Stones and clods that stick to a drone's main tyres should be knocked off before they go round again. I want a fixed guard on the end of each axle that clears anything standing more than 15 mm off the tread.

Datum: the seat on the axle, outboard of the wheel. The tyre is 150 mm across and 36 mm wide, its mid-plane 25 mm inboard of the seat. The gear leg's face is 50 mm inboard. The axle is 12 mm in diameter with a flat 4.5 mm from its centre, and the guard should point the way that the flat faces. This journal ends 3.7 mm outboard of the seat; then come a 21 mm washer and an M8 nut. Allow for knocks of 100 N along the tread, and for mud and wet. 80 a year.

The guard is a strap with one bend: up from the axle, then inboard over the tread. It is laser-cut from 5052, which bends well, and anodised.

The journal settles the thickness. It ends 3.7 mm out, so 4 mm sheet stands 0.3 mm proud and the nut clamps it. The hole has a flat to match the axle's, which stops the strap from turning when a stone hits it.

The lip lies 86 mm from the axle's centre, 11 mm off the tread. It reaches 38 mm inboard. That covers 31 mm of the tyre's width and stays 12 mm clear of the leg. The strap grows from a 30 mm boss to 36 mm wide. The bend has an inner radius of 6 mm, one and a half times the thickness, so the sheet doesn't crack.

CAD program (build123d, mm):

```python
"""Tyre scraper. Reaches over the tread from the axle's end and knocks off stones and clods."""

from build123d import *

GLUE = 0.1
MAIN_WHEEL = (150, 36, 92, 26, 12, 28, 8)
SCRAPER = 4
SCRAPER_REACH = 86
SCRAPER_LIP = 38
SCRAPER_WIDTH = 36
SCRAPER_BOSS = 15
SCRAPER_BEND = 6
DRIVING_FLAT = 4.5
CUT = Mode.SUBTRACT


def holes(places, diameter):
    """Round holes in the open sketch."""
    with Locations(*places):
        Circle(diameter / 2, mode=CUT)


def flatted_hole(diameter):
    """The seat for a shaft with a driving flat, in the open sketch."""
    holes([(0, 0)], diameter + GLUE)
    with Locations((0, DRIVING_FLAT + GLUE / 2 + 1)):
        Rectangle(diameter, 2)


def scraper_outline(length):
    half = SCRAPER_WIDTH / 2
    with BuildSketch() as outline:
        Polygon((SCRAPER_BOSS, 0), (half, 45), (half, length), (-half, length), (-half, 45), (-SCRAPER_BOSS, 0), align=None)
        Circle(SCRAPER_BOSS)
        flatted_hole(MAIN_WHEEL[4])
    return outline.sketch


with BuildPart() as scraper:
    with BuildSketch(Plane.YZ) as side:
        top, tail = SCRAPER_REACH, -SCRAPER_WIDTH / 2
        Polygon((tail, 0), (top, 0), (top, -SCRAPER_LIP), (top + SCRAPER, -SCRAPER_LIP), (top + SCRAPER, SCRAPER), (tail, SCRAPER), align=None)
        fillet(side.vertices().sort_by_distance((top, 0))[0], SCRAPER_BEND)
        fillet(side.vertices().sort_by_distance((top + SCRAPER, SCRAPER))[0], SCRAPER_BEND + SCRAPER)
    extrude(amount=SCRAPER_WIDTH / 2, both=True)
    extrude(scraper_outline(2 * SCRAPER_REACH), amount=2 * SCRAPER_LIP, both=True, mode=Mode.INTERSECT)

result = scraper.part
```
